- Carries light from an LED inside a toy quadcopter out through its floor, so that the pilot sees which way the craft faces.
- Zero is the outer face of a 3.8 mm boss under the floor, on the hole's axis.
- Hole: 2.0 ±0.045 mm, 2.2 mm long, with a small countersink at the outer face.
- LED: faces down, 9.5 mm above zero.
- A battery's side stands 2 mm from the axis, above the floor.
- The table is 4.2 mm below zero when the craft stands.
- It goes in by hand from below, as the last part of the body, and must stay in through crashes.
- A finger pushing from outside must not load the LED.
- 400,000 a year, used indoors.

The light needs a clear path and the part needs a firm seat, so it is one clear PC moulding, 10.1 mm long.

- The rod is 1.9 mm thick at the seat and tapers upward. It passes even the smallest hole, 1.955 mm.
- Six crush ribs, the corners of a hexagon 2.1 mm across, do the gripping. Over the hole's tolerance they are 0.055 to 0.145 mm oversize, which a plain rod of one diameter would turn into a stiff fit. A tapered lead-in starts them straight.
- A 3 mm head stops against the boss, so a push from outside goes into the floor.
- The rod's top ends 0.4 mm short of the LED.
- The head is 1 mm high and stands clear of the table. Its frosted surface spreads the light sideways, and its lower edge is rounded at 0.5 mm.

The model, in build123d:

```python
"""Light guide. A clear rod whose frosted head glows all round; the corners of a hexagon stand out of it as crush ribs.
Here z = 0 is the table; the boss's outer face, the brief's zero, is at z = 4.2."""

from build123d import *

WALL = 1.0
BAY_Z = 5.4
CELL = (27, 17.5, 6)  # pouch size 601725 with its protection board and tape; it has 1 mm to swell under the board's parts
CELL_Z = BAY_Z + WALL
FOAM_SQUEEZED = 2.2
BOARD_Z = CELL_Z + CELL[2] + FOAM_SQUEEZED
LAMP_Z = BOARD_Z - 1.3
LAMP_D, LAMP_GRIP, LAMP_PLAY, LAMP_OUT = 2, 0.1, 0.1, 2.2  # its six ribs are tight in the hole, and the rod between them is free
LAMP_HEAD = (3, 1)
LAMP_SEAT_Z = BAY_Z - LAMP_OUT + LAMP_HEAD[1]

r, rib, head, tip = (LAMP_D - LAMP_PLAY) / 2, (LAMP_D + LAMP_GRIP) / 2, LAMP_HEAD[0] / 2, BAY_Z - LAMP_OUT
with BuildPart() as guide:
    with BuildSketch(Plane.XY.offset(LAMP_SEAT_Z)):
        RegularPolygon(rib, 6)
    extrude(amount=CELL_Z - LAMP_SEAT_Z)
    extrude(faces().sort_by(Axis.Z)[-1], amount=0.6, taper=15)  # lead-in
    with BuildSketch(Plane.XZ):
        Polygon((0, tip), (head - 0.05, tip), (head, LAMP_SEAT_Z), (r, LAMP_SEAT_Z), (r - 0.09, LAMP_Z), (0, LAMP_Z), align=None)
        fillet(vertices().sort_by_distance((head, tip))[0], 0.5)
    revolve(axis=Axis.Z)

result = guide.part
```
